- Covers the keypad, display and height knob of a robotic mower; the owner opens it by its rear edge.
- Datum is the hinge axis, across the machine near the lid's front; x rearward, z up, mm.
- Two deck lugs, 4.7 thick, stand at y ±34 and hold 4.0 pins that stick out on both sides.
- It opens 80° and must then stay open. A deck block behind each lug has an upright face at x 4.6 with its top at z -8.
- Shut, it rests on two deck posts at (123, ±110), about 21.5 high.
- The outside follows the crown surface shared with the next cover, which begins at x 137.
- Tallest thing beneath: the knob, 64 across at x 87, up to z 12.5.
- The deck's floor under the hinge is at z -12.5. A fixed strip lies 3.6 ahead of the lid's front edge.
- Someone may lift the whole machine by it: 115 N. Outdoors, rain and sun.
- 100,000 a year.

Being used as a handle is the hard case, through plastic under 4 mm thick. I choose PC for its toughness, in a UV-stabilised grade because plain PC turns brittle in the sun, and mould the lid as a 3 mm plate that follows the crown.

A bare plate would be too weak for a handle. I estimate the mower's centre of mass at 175 mm behind the axis and 95 below it, so when the mower hangs from the open lid's rear edge, the pull passes about 75 mm from the axis: 115 N x 75 mm = 8.6 N·m. The heels take this on the deck's blocks only 9.3 mm below the axis, which puts about 230 N on each of the four lugs. Where the lugs end, the pull still passes about 72 mm from the plate, so 8.3 N·m is left to bend it bare; with some 40 mm of its width working behind each pair, that would be 8300 / (80 x 3² / 6) = 69 MPa, beyond PC's yield of about 62. So each lug runs on under the plate as a rib 10 deep, back to x 100, and tapers to a step 1.5 high at x 115. The rib narrows from the lug's width to 2 mm at x 35, which is its hardest-worked place: the pull passes 62 mm from the plate there, and the four ribs with their 80 mm of plate have a section modulus of about 314 mm³, so the stress is 115 x 62 / 314 = 23 MPa. The bare plate behind the ribs sees about 13 MPa. The ribs clear the knob by nearly 3 mm; they may show outside as faint sink lines, which I accept for the strength. Since PC is sensitive to notches, the roots along lugs and ribs have 1 mm radii; the step at each rib's rear end still lacks one and needs it before the mould is cut. The radii start 4 mm behind the axis: further forward the plate bends little, and when the lid is open it lies too close to the deck's lugs to leave room for them. The deck's blocks take about 460 N each and must be checked for it.

A pair of lugs straddles each deck lug with about 0.3 mm of air a side, which also locates the lid sideways. Their holes are 4.25 mm, so they turn freely on the 4 mm pins; two slides in the tool form them.

Each lug runs on below the axis as a heel. At 80° its flat meets the upright face of the deck's block. The lid's centre of mass lies roughly 65 mm behind the axis and 21.5 above it, about 18° up, so at 80° it has passed the vertical by about 8° and the lid stays open by its own weight, unless the ground rises more steeply than that toward the nose.

Two short 3 mm pegs under the rear corners land on the deck's posts. A small fin stands on the top.

CAD program (FreeCAD, mm):

```python
"""Lid, shut. The origin is on the ground below the drive axle; the hinge axis, the brief's datum, lies at x -277, z 220.5."""

import math
import FreeCAD as App
import Part
from FreeCAD import Vector

DRAFT = 0.6  # least draft of mouldings, degrees
CROWN = ((-310, 217, 215, 205), (-260, 235, 232, 222), (-210, 248, 245, 233), (-160, 258, 255, 242), (-110, 266, 263, 246), (-60, 271, 267, 248),
         (-10, 269, 266, 247), (40, 261, 258, 243), (90, 246, 243, 232))
CREASE_Y = 80
CROWN_Y = 130
COVER_WALL = 3
LID = ((-284, 0, 1500), (-282, 79, 28), (-230, 119, 130), (-147, 123, 2), (-141, 0, 1200))
LID_HINGE = (-277, 220.5)
LID_OPENS = 80
HINGE_Y = 34
LID_LUG_W = 4
LUG_PITCH = 4.5
HINGE_D = 4
HEEL = ((0.6, -11.5), (4.6, -10.6), (4.6, 0))  # from the pins, with the lid open, where it meets the deck's stops
LID_FIN = ((-206, 248), (-196, 255), (-162, 257.5), (-162, 255.5), (-204, 246.5))  # x, z
LID_REST = (-154, 110)
# Ribs that carry the lugs on under the plate, for whoever lifts the mower by the open lid: x from the pins, depth, and width at the plate
LID_RIB = ((4, 10, 4.4), (18, 10, 4.4), (35, 10, 2), (51, 10, 2), (67, 10, 2), (83, 10, 2), (100, 10, 2), (108, 5.5, 2), (115, 1.5, 2))
LID_RIB_EDGE = 1.75  # width at the lower edge
SIDE = App.Placement(Vector(0, 0, 0), App.Rotation(Vector(1, 0, 0), 90))  # sketches of x and z; its normal points to -y


def slope(degrees):
    return math.tan(math.radians(degrees))


def paired(points):
    """Each point and its twin on the other side."""
    return [(x, side * y, *rest) for x, y, *rest in points for side in (1, -1)]


def whole(half):
    """A half outline and its mirror image; square corners on the middle line drop out."""
    both = [*half, *((x, -y, r) for x, y, r in half[::-1] if y)]
    return [c for c in both if c[1] or c[2]]


def oblong(length, width, r, x=0.0, y=0.0):
    return [(x + a * length / 2, y + b * width / 2, r) for a, b in ((-1, -1), (1, -1), (1, 1), (-1, 1))]


def outline(corners, z=0.0, grow=0.0):
    """A closed wire through rounded corners (x, y, radius), moved outward by grow."""
    points = [Vector(c[0], c[1], z) for c in corners]
    way = math.copysign(1, sum(a.cross(b).z for a, b in zip(points, points[1:] + points[:1])))
    bends = []
    for k, (p, corner) in enumerate(zip(points, corners)):
        a = (p - points[k - 1]).normalize()
        b = (points[(k + 1) % len(points)] - p).normalize()
        turn = math.atan2(a.cross(b).z, a.dot(b)) * way
        p = p + Vector(a.y + b.y, -a.x - b.x, 0) * (way * grow / (1 + a.dot(b)))
        reach, middle = 0, p
        if corner[2:] and corner[2]:
            reach = max(corner[2] + math.copysign(1, turn) * grow, 0.3) * math.tan(abs(turn) / 2)
            middle = p + (b - a).normalize() * (reach * math.tan(abs(turn) / 4))
        bends.append((p - a * reach, middle, p + b * reach, reach))
    edges = []
    for (start, middle, end, reach), following in zip(bends, bends[1:] + bends[:1]):
        if reach:
            edges.append(Part.Arc(start, middle, end).toShape())
        edges.append(Part.LineSegment(end, following[0]).toShape())
    return Part.Wire(edges)


def slab(corners, z0, z1, draft=0.0):
    """An outline at z0 that runs to z1 and narrows on its way by the draft."""
    if not draft:
        return Part.Face(outline(corners, z0)).extrude(Vector(0, 0, z1 - z0))
    return Part.makeLoft([outline(corners, z0), outline(corners, z1, -abs(z1 - z0) * slope(draft))], True, True)


def peg(x, y, z0, z1, d, draft=DRAFT):
    """A boss of diameter d at z0 that narrows toward z1 by the draft."""
    return Part.makeCone(d / 2, d / 2 - (z1 - z0) * slope(draft), z1 - z0, Vector(x, y, z0))


def height(solid, x, y):
    """How high the solid's top lies there."""
    upright = Part.makeLine(Vector(x, y, 0), Vector(x, y, 400))
    return max(v.Z for v in solid.common(upright).Vertexes)


def crown(drop=0.0):
    """The solid under the crown of lid and top panel, lowered by drop."""
    sections = []
    for x, middle, crease, edge in CROWN:
        rim_left, rim_right = Vector(x, -CROWN_Y, edge - drop), Vector(x, CROWN_Y, edge - drop)
        crease_left, crease_right = Vector(x, -CREASE_Y, crease - drop), Vector(x, CREASE_Y, crease - drop)
        foot_left, foot_right = Vector(x, -CROWN_Y, 150 - drop), Vector(x, CROWN_Y, 150 - drop)
        facet_y, facet_z = (CREASE_Y + CROWN_Y) / 2, (crease + edge) / 2 + 1 - drop
        curves = [Part.Arc(rim_left, Vector(x, -facet_y, facet_z), crease_left),
                  Part.Arc(crease_left, Vector(x, 0, middle - drop), crease_right),
                  Part.Arc(crease_right, Vector(x, facet_y, facet_z), rim_right),
                  Part.LineSegment(rim_right, foot_right),
                  Part.LineSegment(foot_right, foot_left),
                  Part.LineSegment(foot_left, rim_left)]
        sections.append(Part.Wire([c.toShape() for c in curves]))
    return Part.makeLoft(sections, True, False, False, 8)


def lid_lug():
    """The outline of a hinge lug with its heel, from the plate's front edge round to its rear."""
    shut = App.Rotation(Vector(0, 0, 1), -LID_OPENS)
    heel = [shut.multVec(Vector(x, y, 0)) for x, y in HEEL]
    return [(LID_HINGE[0] + x, LID_HINGE[1] + z) for x, z in [(-5.6, 5.2), *((p.x, p.y) for p in heel), (5, -3.4), (17, 12.5)]]


def lid_lug_ys():
    return [side * HINGE_Y + shift for side in (1, -1) for shift in (LUG_PITCH, -LUG_PITCH)]


def lid_rib(y):
    """The rib behind one hinge lug; its roots, of 1 mm radius, run out into the plate."""
    underside = crown(COVER_WALL)
    across_lid = App.Rotation(Vector(1, 1, 1), 120)  # sketches of y and z
    sections = []
    for x, deep, wide in LID_RIB:
        half = [(wide / 2 + 2, 0.5), (wide / 2, -0.4, 1), (LID_RIB_EDGE / 2, -deep)]
        place = App.Placement(Vector(LID_HINGE[0] + x, y, height(underside, LID_HINGE[0] + x, y)), across_lid)
        section = outline([*half, *((-across, *rest) for across, *rest in half[::-1])])
        sections.append(section.transformed(place.toMatrix()))
    return Part.makeLoft(sections, True, True)


def lid_rest_z():
    return round(height(crown(COVER_WALL), *LID_REST)) - 4


lid = slab(whole(LID), 200, 280).common(crown())
lid = lid.cut(crown(COVER_WALL))

fin = slab(LID_FIN, -2, 2).transformed(SIDE.toMatrix())
lid = lid.fuse(fin.common(slab(oblong(60, 3.8, 0, -184), 244, 260, draft=2)))

lug = slab(lid_lug(), -60, 60).transformed(SIDE.toMatrix())
lid = lid.multiFuse([lug.common(slab(oblong(60, LID_LUG_W, 0, LID_HINGE[0], y), 234, 210, draft=DRAFT)) for y in lid_lug_ys()])
lid = lid.multiFuse([lid_rib(y) for y in lid_lug_ys()])
lid = lid.cut(Part.makeCylinder((HINGE_D + 0.25) / 2, 120, Vector(LID_HINGE[0], -60, LID_HINGE[1]), Vector(0, 1, 0)))

lid = lid.multiFuse([peg(x, y, lid_rest_z(), height(crown(1.5), x, y), 3, -DRAFT) for x, y in paired([LID_REST])])

result = lid.removeSplitter()
Part.show(result)
```
